- A link of a waist belt, over the left hip, on which a 1 kg leg unit hangs by a clip. One hand must release the clip.
- Datum: front hinge axis at mid-height; x back, y up, z outward from mid-thickness.
- Neighbour links: 51 high, 5 thick. Front one: knuckle 29 high at x = 0. Rear one: lugs 29.4 apart at x = 106. Hinge pins 2 × 20, knurled, from above and below.
- Clip: seat z = 9, centre x = 83, 12 thick. Its hollow is 27.2 wide, y -12.9 to 12.6, 9.6 deep. A slot 13 wide starts at y = 10.15, with a ledge 10.85 above the seat. Its lower edge (y = -15.1) has two steps, 0.9 deep and 6.4 wide, at x = 83 ± 7; they slope in from 9 to 9.9 above the seat.
- Electric socket: 10 × 14, 5 deep, at (83, -1.5).
- Leads of 5 and 2.6 mm run behind, at y = 17.8 and 22.7.
- Rain, sweat. 1,500 yearly.

Hinges, clip seat and snaps can all be one piece if it is moulded, and glass-filled nylon is stiff enough for the hinges yet still springs.

- A hollow block rises from the 5 mm plate to the seat at z = 9. Its walls are 1.5 to 2 mm thick, and its foot is rounded by 1 mm against cracking.
- Two keys stand at the sides of the clip's hollow and carry the hanging weight. Their tips taper, so the clip finds its place.
- The catch is 12 mm wide and about 1.2 thick, and is free for 10.9 mm. To pass the slot it bends by 0.75: 1.5 × 1.2 × 0.75 / 10.9² = 1.1 % strain. It stands 2.8 mm out of the clip, for a fingertip.
- Two small detents hold the clip's lower edge.
- Grooves in the back take the leads, which snap past small nibs.
- Pin bores are tight in the lugs (1.92) and free in the knuckle (2.2). Two slides form them.

The part in CadQuery (millimetres):

```python
"""Left dock link."""

from math import radians, sqrt, tan
import cadquery as cq

SHUT_OFF = 3
HANGER_X = 45
LEAD = 5
BELT_HEIGHT = 51
BELT_THICK = 5
KNUCKLE = 29
HINGE_PIN = 2
HINGE_GAP = 0.3
LINK_PITCH = 50
DOCK_PITCH = 106
DOCK_HINGE = (-38, -171)
WINDOW, WINDOW_CORNER, DOCK_SEAM = (8.5, 41.5, -14, 14), 3.5, 50
DOCK_X = HANGER_X - DOCK_HINGE[0]
DOCK_TOP = 9
CLIP_DEPTH = 12
CLIP_WIDTH = 33
CLIP_Y = (-15, 14)


def oblong(x0, x1, y0, y1, z, radius=0):
    """A rectangle at height z, with rounded corners if there is a radius."""
    sketch = cq.Sketch().rect(x1 - x0, y1 - y0)
    if radius:
        sketch = sketch.vertices().fillet(radius)
    return sketch.moved(cq.Location(cq.Vector((x0 + x1) / 2, (y0 + y1) / 2, z)))


def prism(x0, x1, y0, y1, z0, z1, draft, radius=0):
    """The oblong at z0, raised or sunk to z1; with draft it narrows on the way."""
    by = abs(z1 - z0) * tan(radians(draft))
    return (
        cq.Workplane("XY")
        .placeSketch(
            oblong(x0, x1, y0, y1, z0, radius),
            oblong(x0 + by, x1 - by, y0 + by, y1 - by, z1, radius - by if radius else 0),
        )
        .loft(ruled=True)
    )


HALF, BELT_HALF = BELT_THICK / 2, BELT_HEIGHT / 2
PIN_LENGTH = 20
KNURL_GRIP = 0.08
THIN_LEAD, LEAD_Y, THIN_LEAD_Y, GROOVE_FLOOR, GROOVE_PLAY, NIB = 2.6, 17.8, 22.7, 0.3, 0.1, 0.2
GROOVES = [(way * y, size) for y, size in ((LEAD_Y, LEAD), (THIN_LEAD_Y, THIN_LEAD)) for way in (1, -1)]


def hinge_plate(pitch):
    """A belt link's plate, with two lugs at one end and one knuckle at the other."""
    reach, gap = HALF + HINGE_GAP, KNUCKLE / 2 + 0.2
    plate = (
        cq.Workplane("XZ", origin=(pitch / 2, BELT_HALF, 0))
        .slot2D(pitch + BELT_THICK, BELT_THICK)
        .extrude(BELT_HEIGHT)
    )
    # the lugs, with tight holes for the pins
    plate = plate.cut(cq.Workplane("XY", origin=(reach - 4, 0, 0)).box(8, 2 * gap, 8))
    plate = plate.cut(
        cq.Workplane("XZ", origin=(0, BELT_HALF, 0)).circle((HINGE_PIN - KNURL_GRIP) / 2).extrude(BELT_HEIGHT)
    )
    # the knuckle, with free holes for the pins
    for way in (1, -1):
        plate = plate.cut(
            cq.Workplane("XY", origin=(pitch - reach + 4, way * (KNUCKLE / 2 + 6), 0)).box(8, 12, 8)
        )
        plate = plate.cut(
            cq.Workplane("XZ", origin=(pitch, way * BELT_HALF, 0))
            .circle((HINGE_PIN + 0.2) / 2)
            .extrude(way * (PIN_LENGTH + 1))
        )
    return plate


def bevels(pitch):
    """The chamfers along a link's upper and lower edges, from its lugs onward."""
    return [
        cq.Workplane("YZ", origin=(1.5, 0, 0))
        .polyline([(way * (BELT_HALF - 3), HALF), (way * (BELT_HALF + 3), HALF), (way * (BELT_HALF + 3), HALF - 2)])
        .close()
        .extrude(pitch)
        for way in (1, -1)
    ]


def window_outline(z, by=0):
    """The window's outline at height z, so much further out."""
    x0, x1, y0, y1 = WINDOW[0] - by, WINDOW[1] + by, WINDOW[2] - by, WINDOW[3] + by
    cut = WINDOW_CORNER + by * (2 - sqrt(2))
    corners = [(x0 + cut, y0), (x1 - cut, y0), (x1, y0 + cut), (x1, y1 - cut), (x1 - cut, y1), (x0 + cut, y1), (x0, y1 - cut), (x0, y0 + cut)]
    sketch = cq.Sketch().polygon(corners + corners[:1]).vertices().fillet(1 + by)
    return sketch.moved(cq.Location(cq.Vector(0, 0, z)))


def window():
    return [
        cq.Workplane("XY").placeSketch(window_outline(-4)).extrude(8),
        cq.Workplane("XY").placeSketch(window_outline(0.3), window_outline(HALF + 0.1, 2.4)).loft(ruled=True),
    ]


def hollows(pitch):
    """Round-bottomed grooves that core out the back of a link's upper and lower bars; the two harnesses slide in the upper ones."""
    found = []
    for y, size in GROOVES:
        half = size / 2 + GROOVE_PLAY
        found.append(
            cq.Workplane("XY", origin=(5, y, -HALF - 1))
            .box(pitch - 10, 2 * half, HALF + 1 + GROOVE_FLOOR, centered=(False, True, False))
            .edges("|X and >Z")
            .fillet(half - 0.2)
        )
    return found


def nibs(x):
    """A harness snaps past a pair of these into its groove, and then slides behind them."""
    found = []
    for y, size in GROOVES:
        middle, tip = GROOVE_FLOOR - size / 2, GROOVE_FLOOR - 0.8 * size
        for way in (1, -1):
            corners = [(y + way * (size / 2 + GROOVE_PLAY + out), z) for out, z in ((0, middle), (-NIB, tip), (0, tip - 0.5), (0.8, tip - 0.5), (0.8, middle))]
            found.append(cq.Workplane("YZ", origin=(x - 3, 0, 0)).polyline(corners).close().extrude(6))
    return found


DOCK_BLOCK = (45, DOCK_X + CLIP_WIDTH / 2, -16, 14.5)
DOCK_HOLLOW, DOCK_ROUND = (DOCK_BLOCK[0] + 1.7, DOCK_BLOCK[1] - 1.7, DOCK_BLOCK[2] + 1.7, DOCK_BLOCK[3] - 1.7), 1
SOCKET = (5, 7, 5)  # half its width and height, and its depth
SOCKET_Y, CATCH_Y, CATCH_HALF, CATCH_PROUD = -1.5, 10.2, 6, 2.8
DOCK_KEY = [(0, 13.3, -12.8, 12.5), (6, 13.2, -12.7, 12.4), (8.5, 12.1, -12.65, 11), (9.3, 11.7, -12, 10.4)]  # height, outer face, lower and upper end; the tips taper to lead the clip on
DETENT_X, DETENT_FACE, DETENT_ROOM = (4.3, 9.7), CLIP_Y[0] - 0.2, 0.3
DETENT = [(DETENT_FACE + y, DOCK_TOP + z) for y, z in ((-0.2, HALF - DOCK_TOP), (0, 8.95), (0.7, 9.65), (0.7, 9.8), (0, 11.1), (-1.1, CLIP_DEPTH), (-1.7, CLIP_DEPTH), (-2.3, HALF - DOCK_TOP))]


def lead_channel():
    """Where the harness comes down to the socket in a wide bend."""
    return (
        cq.Workplane("XY", origin=(0, 0, -HALF))
        .polyline([(DOCK_X + 2, 11), (DOCK_X + 12, 11), (DOCK_PITCH - 6, LEAD_Y), (DOCK_X + 9, LEAD_Y)])
        .close()
        .extrude(HALF + 0.9, taper=1)
    )


def dock_seam():
    """A line across the dock link's two bars, where a plain link would end."""
    def cross(y, z):
        corners = [(DOCK_SEAM - 0.7, y, z + 0.3), (DOCK_SEAM, y, z - 0.4), (DOCK_SEAM + 0.7, y, z + 0.3)]
        return cq.Wire.makePolygon([cq.Vector(*corner) for corner in corners], close=True)

    return [
        cq.Solid.makeLoft([cross(way * y, z) for y, z in ((17, HALF), (BELT_HALF - 3, HALF), (BELT_HALF + 3, HALF - 2))], True)
        for way in (1, -1)
    ]


def round_detents(room, y0, y1, z0, z1, draft):
    """A block at each of the dock's two detents, so much wider than they are; y is measured from their face."""
    found = []
    for way in (1, -1):
        x0, x1 = sorted((DOCK_X + way * (DETENT_X[0] - room), DOCK_X + way * (DETENT_X[1] + room)))
        found.append(prism(x0, x1, DETENT_FACE + y0, DETENT_FACE + y1, z0, z1, draft))
    return found


def detent_slots():
    """The dock's lower wall is cut away round them."""
    return round_detents(DETENT_ROOM, -2, 1.8, HALF, DOCK_TOP + 1, -SHUT_OFF)


def make_left_dock_link():
    tip = DOCK_TOP + CLIP_DEPTH
    link = hinge_plate(DOCK_PITCH)
    for cut in bevels(DOCK_PITCH) + window() + hollows(DOCK_PITCH) + dock_seam():
        link = link.cut(cut)
    for nib in nibs(LINK_PITCH / 2) + nibs(DOCK_X - CLIP_WIDTH / 2):
        link = link.union(nib)

    link = link.union(prism(*DOCK_BLOCK, HALF - 0.1, DOCK_TOP, 8, radius=2))
    x0, x1, y0, y1 = DOCK_BLOCK
    foot = cq.selectors.BoxSelector(
        (x0 - 0.5, y0 - 0.5, HALF - 0.1), (x1 + 0.5, y1 + 0.5, HALF + 0.1), boundingbox=True
    )
    link = link.edges(foot).fillet(DOCK_ROUND)  # a sharp foot would crack

    hollow = prism(*DOCK_HOLLOW, -HALF, DOCK_TOP - 2, 3, radius=1.6).faces(">Z").edges().fillet(DOCK_ROUND)
    for cut in [hollow, lead_channel()] + detent_slots():
        link = link.cut(cut)

    for way in (1, -1):  # two keys carry the clip
        sections = []
        for z, x, y0, y1 in DOCK_KEY:
            x0, x1 = sorted((DOCK_X + way * (10.5 + z / 50), DOCK_X + way * x))
            sections.append(oblong(x0, x1, y0, y1, DOCK_TOP + z, 0.4))
        link = link.union(cq.Workplane("XY").placeSketch(*sections).loft(ruled=True))

    # two detents hold its lower edge down with 25 N
    for block in round_detents(0, -4, 3, HALF, tip + 1, SHUT_OFF):
        link = link.union(cq.Workplane("YZ").polyline(DETENT).close().extrude(DOCK_PITCH).intersect(block))
    # the core rises here to their barbs
    for cut in round_detents(DETENT_ROOM, -0.2, 1.8, HALF, -HALF, -0.7) + round_detents(DETENT_ROOM, -1.5, 0, GROOVE_FLOOR, -HALF, -0.7):
        link = link.cut(cut)

    link = link.cut(
        cq.Workplane("XY", origin=(DOCK_X, SOCKET_Y, 0))
        .rect(2 * SOCKET[0] + 0.1, 2 * SOCKET[1] + 0.1)
        .extrude(DOCK_TOP + 1)
    )

    barb = [(CATCH_Y + 1.4, DOCK_TOP - 2), (CATCH_Y + 0.95, tip + CATCH_PROUD), (CATCH_Y + 0.2, tip + CATCH_PROUD), (CATCH_Y - 0.75, tip + CATCH_PROUD - 1.3), (CATCH_Y - 0.8, tip - 1.1), (CATCH_Y, tip - 1.1), (CATCH_Y + 0.15, DOCK_TOP - 2)]
    link = link.cut(
        cq.Workplane("XY", origin=(DOCK_X, CATCH_Y - 0.9, 0))
        .rect(2 * CATCH_HALF + 2, 3.2)
        .extrude(DOCK_TOP + 1)
    )
    # the catch; a fingertip lifts the ledge that stands out of the clip
    return link.union(
        cq.Workplane("YZ", origin=(DOCK_X - CATCH_HALF, 0, 0)).polyline(barb).close().extrude(2 * CATCH_HALF)
    )


result = make_left_dock_link()
```
